This piece carries the spring-loaded pin that locks the tilt of a small welding positioner. It sits on the outer face of a 5 mm steel side plate, which may be tapped. Measure from that face along the pin's axis.

With the pin home, its collar (13.8 mm across) lies from 0 to 4 mm. A spring 13 mm across then takes up 22 mm. The pin's guide, 9.8 mm across, ends at 18 mm; a 7.9 mm stem runs on to a knob whose underside is at 30.5 mm. The pin must stop after 8 mm of pull; allow 200 N there. Its cross force goes into the side plate.

The plate's top edge is 20 mm above the axis, and a bolt cap begins 41 mm in front of it. Spatter and knocks are normal. We need 200 a year.

The side plate takes the cross force, so this part only guides the pin, seats its spring and ends its pull. Aluminium 6061-T6 is enough, milled from bar. Bore, eye and flange are cut from the underside in one set-up, so they share an axis.

The bore is 14 mm, 0.2 mm over the collar, and 26 mm deep: 4 for the collar and 22 for the spring. The guide then meets the end wall after 26 − 18 = 8 mm. The stem runs in an 8 mm eye. At 200 N the ring between 8 and 9.8 mm carries 8 MPa.

An 18 mm boss leaves a 2 mm wall and ends at 30 mm, just under the knob. With only 20 mm of plate above the axis, the flange lies fore and aft: 46 × 18 × 9 mm, with M4 screws 16 mm each side. Counterbores 4 mm deep bring the heads flush, out of the way of knocks.

The part in CadQuery (millimetres):

```python
"""Pin housing."""

import cadquery as cq

CLEAR = {3: 3.4, 4: 4.5, 5: 5.5, 6: 6.6, 8: 9, 10: 10.5}  # clearance holes by thread
HOUSING_D, HOUSING_L, HOUSING_FLANGE_L, HOUSING_FLANGE_T, HOUSING_SCREWS = 18, 30, 46, 9, 32
HOUSING_BORE, HOUSING_DEPTH, HOUSING_EYE = 14, 26, 8
HOUSING_SINK_D, HOUSING_SINK = 7.5, 4
LEAD_IN = 0.5

flange = cq.Workplane("XY").slot2D(HOUSING_FLANGE_L, HOUSING_D, 90).extrude(HOUSING_FLANGE_T)
barrel = cq.Workplane("XY").circle(HOUSING_D / 2).extrude(HOUSING_L)
bore = cq.Workplane("XY").circle(HOUSING_BORE / 2).extrude(HOUSING_DEPTH)
eye = cq.Workplane("XY").circle(HOUSING_EYE / 2).extrude(HOUSING_L)

housing = (
    flange.union(barrel)
    .faces(">Z").edges().chamfer(LEAD_IN)
    .cut(bore)
    .cut(eye)
    .faces("<Z").edges(cq.selectors.RadiusNthSelector(0)).chamfer(LEAD_IN)
    .copyWorkplane(cq.Workplane("XY", origin=(0, 0, HOUSING_FLANGE_T)))
    .pushPoints([(0, side * HOUSING_SCREWS / 2) for side in (-1, 1)])
    .cboreHole(CLEAR[4], HOUSING_SINK_D, HOUSING_SINK)
)

result = housing
```
